As water heats in a coffee brewer's tank it swells and drives air out. This part leads that air, and steam, from the tank's lid to the top of a basin, and lets air back in.

Measured from the lid's top face and the axis of its hole:

- Lid: 1.2 mm steel, 8 mm hole.
- Basin wall: 2 mm plastic, leaning 1.5°, with an 8 mm hole 80 mm above the lid; outer face 9.2 mm in front of the axis.
- Air must still escape when the water is within 0.5 mm of the lid's underside. Trapped air would push water out as drips.
- Fitted by hand in a narrow gap, with no tools.
- 96 °C, steam, food contact.
- 3,000 a year.

Both ends have to hold in thin walls without tools, so the part is one silicone pressing with a snap-in end at each wall. Each has an 8.6 mm neck squeezed in its 8 mm hole and a 9.8 mm catch behind it. The basin's neck is 2.4 mm long for the 2 mm wall.

The catch and its tapered nose hang 4 mm below the lid's underside. Left plain, that nose would be closed by the rising water with 4 mm of air still above it, spread over the whole lid. A 2.5 mm wide slot therefore runs across the foot, up to 0.3 mm below the lid. Air gets out until the water is almost there, and the neck above stays whole to seal.

The upright is 9.6 mm outside with a 4.8 mm bore. Even with that 2.4 mm wall it can't be pushed in from its top: 80 mm of 60 Shore A silicone (about 3.6 MPa) buckles at about 4 N, and the catch needs some 10 N to pass the lid. So grip the upright just above the lid and press the foot in before the basin is hung, then press the arm into the basin's wall. The short level arm has a 4.5 mm bore. Two straight side cores form both.

CAD program (FreeCAD, mm):

```python
"""Vent elbow. Snaps into the tank's lid and the top of the basin

The origin is where the axes of upright and level arm cross, 80 mm above the lid's top face; the basin lies toward -Y.
"""

from math import radians, tan
import FreeCAD as App
import Part
from FreeCAD import Vector

GAP = 0.2
HEAD_Z = 594
WALL = 2
TANK_Y = 299
TANK_R = 55
TANK_LID_T = 1.21
TANK_LID_H = 23
VENT = (20, -38)
VENT_HOLE = 8
VENT_CORES = (4.8, 2.6, 4.5)
VENT_SLOT, VENT_LAND = 2.5, 0.3  # across the vent's foot, up to just under the lid, so that rising water traps no air
TANK_LID_Z = HEAD_Z + TANK_LID_H
BASIN_Y = 141
BASIN_TOP = 109
BASIN_L = 222
BASIN_DRAFT = 1.5
VENT_H = 103
BASIN_BACK = BASIN_Y + BASIN_L / 2

Y_AXIS = Vector(0, 1, 0)
Z_AXIS = Vector(0, 0, 1)


def turned(points, axis=Z_AXIS, origin=Vector(0, 0, 0)):
    """Revolves a half section that is closed along the axis."""
    section = [(0, points[0][1]), *points, (0, points[-1][1]), (0, points[0][1])]
    wire = Part.makePolygon([origin + Vector(r, 0, 0) + axis * h for r, h in section])
    return Part.Face(wire).revolve(origin, axis, 360)


def barb(d, sheet):
    """Half section of a silicone end that snaps through a hole of d, from the sheet's near face at 0."""
    return [(d / 2 + 1.5, 2), (d / 2 + 1.5, 0), (d / 2 + 0.3, 0), (d / 2 + 0.3, -sheet), (d / 2 + 0.9, -sheet), (d / 2 + 0.9, -sheet - 1), (d / 2 - 0.5, -sheet - 4)]


def basin_wall(y, h):
    """The y of the elbow's shoulder, GAP behind the outside of the basin's rear wall, seen from an elbow at y, h."""
    return BASIN_BACK - (BASIN_TOP - h) * tan(radians(BASIN_DRAFT)) + GAP - y


wall, low = basin_wall(TANK_Y + VENT[1], VENT_H), TANK_LID_Z - HEAD_Z - VENT_H

outlet = Part.makeCylinder((VENT_HOLE + 0.6) / 2, -wall, Vector(0, 0, 0), -Y_AXIS)
upright_core = Part.makeCylinder(VENT_CORES[0] / 2, VENT_CORES[1] - low + 10, Vector(0, 0, low - 10))
foot_slot = Part.makeBox(
    2 * VENT_HOLE, VENT_SLOT, 10 - TANK_LID_T - VENT_LAND, Vector(-VENT_HOLE, -VENT_SLOT / 2, low - 10)
)
outlet_core = Part.makeCylinder(VENT_CORES[2] / 2, TANK_R, Vector(0, 0, 0), -Y_AXIS)

result = (
    turned([(3.5, 5), (4.8, 3.7), (4.8, low)])
    .fuse(turned(barb(VENT_HOLE, TANK_LID_T), origin=Vector(0, 0, low)))
    .fuse(outlet)
    .fuse(turned(barb(VENT_HOLE, WALL + 2 * GAP), Y_AXIS, Vector(0, wall, 0)))
    .cut(upright_core)
    .cut(foot_slot)
    .cut(outlet_core)
    .removeSplitter()
)
Part.show(result)
```
